Design the piece that clamps a 6205 ball bearing into the front casting of a servo motor. Take the bearing's rear face as datum. The bearing is 52 mm outside, its outer ring's flat face begins at 44 mm, and its inner ring, 33.6 mm across, turns with the shaft. The casting ends 0.3 mm in front of the datum. Four M3 screws come through it from the front on a 69 mm circle, reach 5 mm behind the datum and pull with about 1.3 kN each. Nobody can reach behind the piece with a tool once the motor is closed. A 102 mm bore surrounds it, and the windings start 9 mm behind the datum. Yearly need: 3,000.

The screws can only be turned from the front, so this piece has to hold their threads. A flat steel ring does that. It is laser-cut from 4.76 mm S235, tapped M3 in a jig and zinc-plated. The plate gives more than nine turns of thread.

The 44 mm bore covers the whole flat of the outer ring and clears the turning inner ring by 5.2 mm all round. The outside is 80 mm, which leaves 4 mm of metal beyond each thread.

Each screw pulls 8.5 mm outside the bearing's edge. The bearing only pushes back, so the ring itself must resist being tilted into a cone. The four screws' 5.2 kN at 8.5 mm make 44 N m; divided by 2π, that puts 7 N m on each 18 x 4.76 mm section of the ring. The stress is highest at the bore, about 140 MPa or 60% of its yield, so the plate holds.

The part in build123d (millimetres):

```python
"""Bearing retainer."""

import math
from build123d import *

RETAINER_CIRCLE = 69
RETAINER_OD, RETAINER_ID, RETAINER_T = 80, 44, 4.76
ON_BASE = (Align.CENTER, Align.CENTER, Align.MIN)


def polar(r, angle):
    return r * math.cos(math.radians(angle)), r * math.sin(math.radians(angle))


def ring_of(circle, count, start=0):
    return [polar(circle / 2, start + k * 360 / count) for k in range(count)]


with BuildPart() as retainer:
    Cylinder(RETAINER_OD / 2, RETAINER_T, align=ON_BASE)
    Hole(RETAINER_ID / 2)
    with Locations(*ring_of(RETAINER_CIRCLE, 4)):
        Hole(3 / 2)

result = retainer.part
```
